We need 1,000 sun gears a year for the output stage of a robot joint. Each drives three planets of 21 teeth, module 0.8, 25° pressure angle, shifted 0.2 inward, which orbit at 14.4 mm inside a fixed 57-tooth ring; the stage must reduce 4.8:1. From the sun's front end, the planets' teeth lie at 0.2 to 16.2 mm, and the steel hub that drives it at 19.3 to 27.1 mm. That hub's bore can be broached to any form up to 12.2 mm, as it has a 15 mm bearing journal outside. The joint's output flange lies 0.4 mm in front and another gear 0.8 mm behind. Peak torque is 45 N·m, in grease.

For 4.8:1 with a 57-tooth ring the sun has 57 / 3.8 = 15 teeth. I shift them 0.2 outward to suit the planets, which thickens their roots and keeps the centre distance at 14.4 mm.

The same teeth also make the coupling. They run the full 27.1 mm, and over the last 7.8 mm they are topped to 12.21 mm, a light press in the hub's broached bore. One hobbing pass cuts both, and the untopped teeth, 13.92 mm across, form the shoulder that stops against the hub.

Each mesh carries 45 / (3 x 0.006) = 2.5 kN, about 2,000 MPa on the flanks, so it is 16MnCr5, case-hardened. A 4.5 mm bore runs through. At the 10.32 mm root circle the peak torque then twists the sun with some 215 MPa, which is no worry beside the flanks.

CAD program (CadQuery, mm):

```python
"""Second sun."""

from math import acos, cos, degrees, pi, radians, sin, tan
import cadquery as cq

LEAD_IN = 0.3
EDGE = 0.2
PIN_PRESS = 0.012  # of the topped teeth in the hub's bore, on the diameter
OUTPUT_BEARING = (40, 50, 6, 43)  # 6708
CARRIER_BEARING = (15, 21, 4, 17)  # 6702
OUTPUT_NEEDLES, FIRST_NEEDLES = (7, 10, 8), (4, 7, 7)  # two cages in an output planet, one in a first planet
WASHER_THICK = 0.5
INNER_SHIM = (40.1, 42, 0.2)

PRESSURE_ANGLE = 25
SHIFT = 0.2  # outward on the suns, inward on planets and rings
THINNING = 0.025  # off each tooth
MODULE, TEETH = 0.8, 15
PITCH_D = MODULE * TEETH
TIP_D = MODULE * (TEETH + 2 + 2 * SHIFT)
ROOT_D = TIP_D - 4.5 * MODULE
OUTPUT_WIDTH, FIRST_WIDTH = 2 * OUTPUT_NEEDLES[2], FIRST_NEEDLES[2]
END_PLAY = 0.1  # each side of a planet
PLANET_LIFT = WASHER_THICK + END_PLAY
DOWEL_PROUD = 3
FLANGE_HEAD = 2.5
FLANGE_LENGTH = FLANGE_HEAD + INNER_SHIM[2] + OUTPUT_BEARING[2]
BODY_D = 96
RUNNING_GAP = 0.5  # between a turning face and its neighbour
OUTPUT_POSTS = OUTPUT_WIDTH + 2 * PLANET_LIFT
FIRST_POSTS = FIRST_WIDTH + 2 * PLANET_LIFT
CAGE_COLLAR = 0.5
OUTPUT_CAGE_LENGTH = OUTPUT_POSTS + CAGE_COLLAR + OUTPUT_BEARING[2]
FIRST_PIN_LENGTH = 14
FIRST_CAGE_PLATE = 2.5
FIRST_CAGE_LENGTH = FIRST_POSTS + FIRST_CAGE_PLATE
CARRIER_DISC = FIRST_PIN_LENGTH - FIRST_CAGE_LENGTH
CARRIER_LENGTH = CARRIER_BEARING[2] + RUNNING_GAP + CARRIER_DISC
SPLINE_D = 12.2
SUN_LIFT, SUN_BORE = 0.4, 4.5
FLANGE_Z = DOWEL_PROUD
OUTPUT_CAGE_Z = FLANGE_Z + FLANGE_LENGTH
OUTPUT_CAGE_TOP = OUTPUT_CAGE_Z + OUTPUT_CAGE_LENGTH
CARRIER_Z = OUTPUT_CAGE_TOP - CARRIER_BEARING[2]
FIRST_CAGE_Z = CARRIER_Z + CARRIER_LENGTH
SECOND_SUN_Z = OUTPUT_CAGE_Z + SUN_LIFT
SPLINE_AT, SECOND_SUN_LENGTH = CARRIER_Z - SECOND_SUN_Z, FIRST_CAGE_Z - SECOND_SUN_Z


def polar(radius, angle):
    return radius * cos(radians(angle)), radius * sin(radians(angle))


def gear_outline(tip_d):
    """Spur teeth out to tip_d, the first one on +X; each flank is two arcs through five points of the involute."""
    pressure = radians(PRESSURE_ANGLE)
    base, root, tip = PITCH_D * cos(pressure) / 2, ROOT_D / 2, tip_d / 2
    at_base = (pi / 2 + 2 * SHIFT * tan(pressure) - THINNING / MODULE) / TEETH + tan(pressure) - pressure
    radii = [base + (tip - base) * (k / 4) ** 2 for k in range(5)]
    flank = [(r, degrees(at_base - tan(acos(base / r)) + acos(base / r))) for r in radii]
    foot, pitch = flank[0][1], 360 / TEETH

    outline = cq.Workplane("XY").moveTo(*polar(root, -foot))
    for k in range(TEETH):
        middle = k * pitch
        rising = [polar(r, middle - half) for r, half in flank]
        falling = [polar(r, middle + half) for r, half in reversed(flank)]
        outline = (
            outline
            .lineTo(*rising[0])
            .threePointArc(rising[1], rising[2])
            .threePointArc(rising[3], rising[4])
            .threePointArc(polar(tip, middle), falling[0])
            .threePointArc(falling[1], falling[2])
            .threePointArc(falling[3], falling[4])
            .lineTo(*polar(root, middle + foot))
            .threePointArc(polar(root, middle + pitch / 2), polar(root, middle + pitch - foot))
        )
    return outline.close()


tip_r, spline_r, bore_r = TIP_D / 2, (SPLINE_D + PIN_PRESS) / 2, SUN_BORE / 2

blank = (
    cq.Workplane("XZ")
    .polyline([
        (bore_r + LEAD_IN, 0),
        (tip_r - LEAD_IN, 0),
        (tip_r, LEAD_IN),
        (tip_r, SPLINE_AT),
        (spline_r, SPLINE_AT),
        (spline_r, SECOND_SUN_LENGTH - LEAD_IN),
        (spline_r - LEAD_IN, SECOND_SUN_LENGTH),
        (bore_r + LEAD_IN, SECOND_SUN_LENGTH),
        (bore_r, SECOND_SUN_LENGTH - LEAD_IN),
        (bore_r, LEAD_IN),
    ])
    .close()
    .revolve(360, (0, 0, 0), (0, 1, 0))
)
teeth = gear_outline(TIP_D + EDGE / 2).extrude(BODY_D, both=True)

result = blank.intersect(teeth)
```
